Each front corner of a warehouse robot has an upright green status lamp, lit from behind by a row of LEDs. We need its lens, which people should see from the front and the side as an even bar.

Datum: the plane of two screw bosses inside the plastic cover, 61 mm above and below the lamp's centre, with pilots for 4.2 mm tapping screws.

- Window: 18.4 × 104.4 mm, measured 15 mm in front of the datum, opening outward by 1 degree a side.
- Cover's outer face: 30.6 mm in front of the datum at the lamp's centre, curving back toward the robot's side, by 21 degrees at the window's inner edge and 34 at its outer. Over the window's top 4 mm it also leans back toward the deck, by 2 mm at the edge.
- LED board: lies directly behind the lens and shares its screws.

Left and right corners are mirror images, but we will pay for one mould only. Trolleys brush past, and dust must not blow in freely. 3,000 a year.

One mould can serve both corners if the lens is the same upside down: turned by half a turn, its slope faces the other side. So everything is symmetrical about mid-height.

The lens is a hollow prism of light-diffusing green polycarbonate, which stands knocks, with 2 mm walls. It is 19 × 105 mm at its back and narrows by 1 degree a side, so it leaves the mould and enters the window with a gap of under 1 mm a side. Its flat front follows the skin at 21.5 degrees; its outer edge and its top edge stand about 2 mm proud.

Bare LEDs would show as a row of dots. Three upright flutes, 0.4 mm deep, spread the light sideways, and 19 cross flutes, 0.25 mm deep, spread a little of it up and down. At least 1.6 mm of wall remains.

Flutes alone would miss the even bar. Both sets are cut into the outer face, where the deeper upright ones swallow most of the cross flutes: under a quarter of the front spreads light up and down, and in a clear grade the dots would show through the rest. The diffusing grade scatters light all over the front, up and down as well as sideways. It passes less light than a clear one, so the LEDs' brightness is to be set through this lens. The LED board's designer is asked to place the LEDs at most 15 mm apart, half their distance from the front, so that their light overlaps there.

A 24 × 132 mm flange, 2 mm thick, carries two 4.5 mm holes for the shared screws. The gate is at the flange's end, out of sight.

The part in CadQuery (millimetres):

```python
"""Lamp lens."""

import math
import cadquery as cq

CLEAR = {3: 3.4, 4: 4.5, 5: 5.5, 6: 6.6, 8: 9, 10: 11}  # ISO 273 clearance holes
SIDES = (1, -1)  # right, left
HALF_L = 463
END_R = 750
END_Y = HALF_L - END_R  # centre of the bowed end
LAMP_X, LAMP_W, LAMP_H, FLUTE_PITCH, FLUTE_DEEP = 275, 18, 104, 5, 0.4
CROSS_FLUTES, CROSS_FLUTE_R, CROSS_FLUTE_DEEP = 19, 2.5, 0.25
LAMP_Y, LAMP_SCREW_Z, LAMP_FLANGE, LAMP_WALL = 380, 61, (24, 132), 2


def rounded(width, height, radius):
    return cq.Sketch().rect(width, height).vertices().fillet(radius)


def lens_face(inset=0):
    """The bowed end's tangent plane at the lamp, seen from the lens: its z points out of the wall."""
    nx = LAMP_X / END_R
    ny = math.sqrt(1 - nx**2)
    reach = END_R - inset
    origin = (nx * reach - LAMP_X, 0, END_Y + ny * reach - LAMP_Y)
    return cq.Plane(origin=origin, xDir=(-ny, 0, nx), normal=(nx, 0, ny))


def lens_body(inset=0):
    """The lamp's prism, cut off along the cover's corner; with inset, its hollow."""
    profile = rounded(LAMP_W + 1 - 2 * inset, LAMP_H + 1 - 2 * inset, 3.5 - inset)
    body = (
        cq.Workplane("XY", origin=(0, 0, -LAMP_WALL))
        .placeSketch(profile)
        .extrude(45, taper=1)
        .cut(cq.Workplane(lens_face(inset)).rect(200, 200).extrude(100))
    )
    if inset:
        body = body.faces(">Z").edges().fillet(inset / 2)
    return body


# light-diffusing green polycarbonate: the flutes alone don't hide the LEDs
lens = (
    cq.Workplane("XY", origin=(0, 0, -LAMP_WALL))
    .placeSketch(rounded(*LAMP_FLANGE, 5))
    .extrude(LAMP_WALL)
    .union(lens_body())
)
lens = lens.edges(
    cq.selectors.BoxSelector(
        (-LAMP_W / 2 - 1, -LAMP_H / 2 - 1, -0.1),
        (LAMP_W / 2 + 1, LAMP_H / 2 + 1, 0.1),
        boundingbox=True,
    )
).fillet(LAMP_WALL / 2)
lens = lens.cut(lens_body(LAMP_WALL))

# flutes spread the light
flute = cq.Solid.makeCylinder(
    FLUTE_PITCH, LAMP_H + 2, cq.Vector(0, -(LAMP_H + 2) / 2, 0), cq.Vector(0, 1, 0)
)
lens = lens.cut(
    cq.Workplane(lens_face(FLUTE_DEEP - FLUTE_PITCH))
    .rarray(FLUTE_PITCH, 1, 3, 1)
    .eachpoint(lambda loc: flute.moved(loc), useLocalCoordinates=True)
)
cross_flute = cq.Solid.makeCylinder(
    CROSS_FLUTE_R, 2 * LAMP_W, cq.Vector(-LAMP_W, 0, 0), cq.Vector(1, 0, 0)
)
lens = lens.cut(
    cq.Workplane(lens_face(CROSS_FLUTE_DEEP - CROSS_FLUTE_R))
    .rarray(1, FLUTE_PITCH, 1, CROSS_FLUTES)
    .eachpoint(lambda loc: cross_flute.moved(loc), useLocalCoordinates=True)
)

lens = lens.cut(
    cq.Workplane("XY")
    .pushPoints([(0, side * LAMP_SCREW_Z) for side in SIDES])
    .circle(CLEAR[4] / 2)
    .extrude(-LAMP_WALL)
)

result = lens
```
